The main brush of a cleaning robot has a core 22 mm across and 144 mm long that hides a hair cutter. The core must be closed round the cutter, so it comes in two pieces. Design these, 400,000 a year.

Datum: brush axis; x = 0 at the drive end of the core.

- Bearings 6 x 13 x 5 mm at x = -6 to -1 and 158.1 to 163.1.
- A drive slot 3.9 mm wide takes the end beyond x = -6.4. Torque is 0.055 N m, 0.17 at peak, at 1,070 rpm.
- A cam with a 6.1 mm bore turns on the shaft from x = 148.6 to 158.1. Its near face is slanted by 8 degrees, so at its rim, 10 mm from the axis, it reaches x = 147.2.
- Two steel blades, 0.46 mm each, lie flat on the middle plane, at full width between x = 16 and 140.2, and reach 10.6 mm to each side of the axis; on one side their teeth stand up to 2 mm out of the surface. They have 4.2 mm openings at x = 35, 85 and 134, round in the fixed blade and 7.4 mm long in the sliding one. One blade slides 1.15 mm each way; its finger leaves the core's far end 8.2 mm off the axis.
- A rubber fin and a bristle strip, each 1.8 mm thick and V-shaped along the core, are rooted 5 mm from the axis, on opposite sides.

I split the core on the blades' plane and make both halves alike, so one ABS mould serves. Turned over about the axis, one half meets the other, and they are welded round the cutter.

To fit its twin, each half has three posts of 4 mm at the blades' openings. Half of each post's face stands 0.8 mm proud and the other half is sunk 0.85 mm, and the posts also locate the blades. All three steps face the same way: they stop the halves in one direction across the axis, with 0.06 mm of play, but not in the other, nor along the axis. There the fixed blade's openings alone would hold them only to about 0.2 mm, while a shift of more than 0.04 mm across keeps the 6 mm bearings off the shaft. So each half also has a 1.2 mm pip in the middle of each bearing's seat, 1.5 mm to one side of the axis, and on the other side a socket for its twin's pip. The sockets are 1.23 mm wide, which lets the halves shift by 0.015 mm, or by 0.025 mm if each diameter is 0.01 mm out. At the drive end they are round and hold the halves along the axis too; at the far end they are 1.8 mm long, so that halves of slightly different length still close.

The shell is 2 mm thick and hollow. Slits 0.56 mm deep in each half leave 1.12 mm for the two blades, and the far end has an opening for the finger. A V-shaped groove with a thickened back holds fin or bristles.

The shaft ends belong to the halves: 5.96 mm for the bearings and the cam, and a tang of 4.7 x 3.6 mm for the drive. At 0.17 N m the tang sees about 13 MPa in shear, provided the weld is sound right across it. The sockets take 2 of the shaft's 28 mm², so the tang, with 17 mm², stays the weakest place.

The part in build123d (millimetres):

```python
"""Brush half. Half of the brush core; two are welded round the blades.

x = -80 here is the brief's x = 0; the halves meet at z = 0."""

import math
from build123d import *

LEFT, RIGHT = 1, -1
SIDES = (LEFT, RIGHT)
DRAFT = 0.5
PIN_DRAFT = 0.7
THIN = 2.0
LEAD_IN = 0.3
ROLL_CORE_R = 11
ROLL_X0 = -80
ROLL_X1 = 64
ROLL_MID = -4
TANG = (4.7, 3.6)
BLADE_T = 0.46
BLADE_POSTS = (-45, 5, 54)
BLADE_END = -64
CAM_X = 68.6
SHOE_AT = 8.2
BEARING_X = 78.1
FIN_ROOT = 5


def disc(r, x=0, y=0):
    return Face(Wire.make_circle(r, Plane((x, y, 0))))


def outline(points, r=0):
    clockwise = sum(a[0] * b[1] - a[1] * b[0] for a, b in zip(points, points[1:] + points[:1])) < 0
    face = Face(Wire.make_polygon([(*p, 0) for p in (points[::-1] if clockwise else points)]))
    return face.fillet_2d(r, face.vertices()) if r else face


def rect(x0, x1, y0, y1, r=0):
    return outline([(x0, y0), (x1, y0), (x1, y1), (x0, y1)], r)


def panel(w, h, r=0, x=0, y=0):
    return rect(x - w / 2, x + w / 2, y - h / 2, y + h / 2, r)


def inset(sketch, by):
    return Face(sketch.outer_wire().offset_2d(-by, kind=Kind.INTERSECTION))


ALONG = {"Z": (Plane.XY, 1), "X": (Plane.YZ, 1), "Y": (Plane.XZ, -1)}


def prism(sketch, a, b, lean=DRAFT, axis="Z"):
    """The sketch extruded from a to b along an axis, narrowing by lean degrees. Across X it is drawn in (y, z), across Y in (x, z)."""
    plane, sign = ALONG[axis]
    start, way = plane.offset(sign * a), plane.z_dir * sign * math.copysign(1, b - a)
    solid = extrude(start * sketch.face(), abs(b - a), dir=way, mode=Mode.PRIVATE).solid()
    if lean:
        solid = solid.draft([f for f in solid.faces() if abs(f.normal_at().dot(way)) < 0.5], Plane(start.origin, z_dir=way), lean)
    return solid


def pad(sketch, a, b, lean=DRAFT, axis="Z"):
    return add(prism(sketch, a, b, lean, axis))


def pocket(sketch, a, b, lean=DRAFT, axis="Z"):
    return add(prism(sketch, a, b, lean, axis), mode=Mode.SUBTRACT)


def cut(*solids):
    return add(list(solids), mode=Mode.SUBTRACT)


def section(points):
    """A profile (r, z) to revolve about Z."""
    return Plane.XZ * outline(points)


def turned(points):
    return revolve(section(points), Axis.Z, mode=Mode.PRIVATE).solid()


def pin(d, x, y, root, tip, axis="Z", lean=0):
    """A round pin with a chamfered tip."""
    plane, sign = ALONG[axis]
    root, tip, r = sign * root, sign * tip, d / 2 - abs(tip - root) * math.tan(math.radians(lean))
    return plane * Pos(x, y) * turned([(0, root), (d / 2, root), (r, tip - math.copysign(LEAD_IN, tip - root)), (r - LEAD_IN, tip), (0, tip)])


def chevron(width):
    a, b = ROLL_X0 + 3, ROLL_X1 - 3
    return outline([(a, -4 - width / 2), (ROLL_MID, 4 - width / 2), (b, -4 - width / 2), (b, -4 + width / 2), (ROLL_MID, 4 + width / 2), (a, -4 + width / 2)])


def along_roll(r, x0=ROLL_X0, x1=ROLL_X1):
    return prism(disc(r), x0, x1, 0, "X")


def fin_groove():
    return prism(inset(chevron(4.2), 1.2), FIN_ROOT, 12, -DRAFT)


def blade_slits():
    """Openings for the blades and the cam finger."""
    return [prism(plan, 0, BLADE_T + 0.1, 0) for s in SIDES for plan in (rect(BLADE_END - 2, ROLL_X1 - THIN, s * 8, s * 12), rect(ROLL_X1 - 3, ROLL_X1 + 1, s * (SHOE_AT - 1.4), s * (SHOE_AT + 1.4)))]


with BuildPart() as p:
    add(along_roll(ROLL_CORE_R, ROLL_X0 - 1, ROLL_X1 + 1) & prism(rect(ROLL_X0, ROLL_X1, -20, 20), 0, 12, PIN_DRAFT))
    add([pin(5.96, 0, 0, ROLL_X1, BEARING_X + 5.1, "X"), along_roll(2.98, ROLL_X0 - 6.4, ROLL_X0), along_roll(4, ROLL_X0 - 1, ROLL_X0 + 1), along_roll(4, ROLL_X1 - 1, CAM_X - 0.9)])
    pad(panel(*TANG), ROLL_X0 - 6.4, ROLL_X0 - 10.2, 0, "X")  # driving tang
    split(bisect_by=Plane.XY)
    add(along_roll(ROLL_CORE_R - THIN, ROLL_X0, ROLL_X1) & prism(rect(ROLL_X0 + THIN, ROLL_X1 - THIN, -20, 20), 0, 12), mode=Mode.SUBTRACT)
    add((prism(chevron(4.8), 3.5, 12, -DRAFT) & along_roll(ROLL_CORE_R - 0.5)).solid())
    add([(prism(disc(2, x), 0, 12, -DRAFT) & along_roll(ROLL_CORE_R - 0.5)).solid() for x in BLADE_POSTS])
    cut(fin_groove(), *blade_slits())
    for x in BLADE_POSTS:  # stepped posts; each step stops its twin one way across the axis
        pad(disc(1.98, x) & rect(x - 3, x + 3, 0.03, 3), 0, -0.8, 0)
        pocket(panel(5, 3.06, 0, x, -1.5), 0, 0.85, 0)
    for x, socket in ((ROLL_X0 - 3.5, disc(0.615)), (BEARING_X + 2.5, panel(1.8, 1.23))):  # pips line the halves up under the bearings; the far sockets are long, for shrinkage
        add(pin(1.2, x, 1.5, 0, -0.8))
        pocket(Pos(x, -1.5) * socket, 0, 0.85, 0)

result = p.part
```
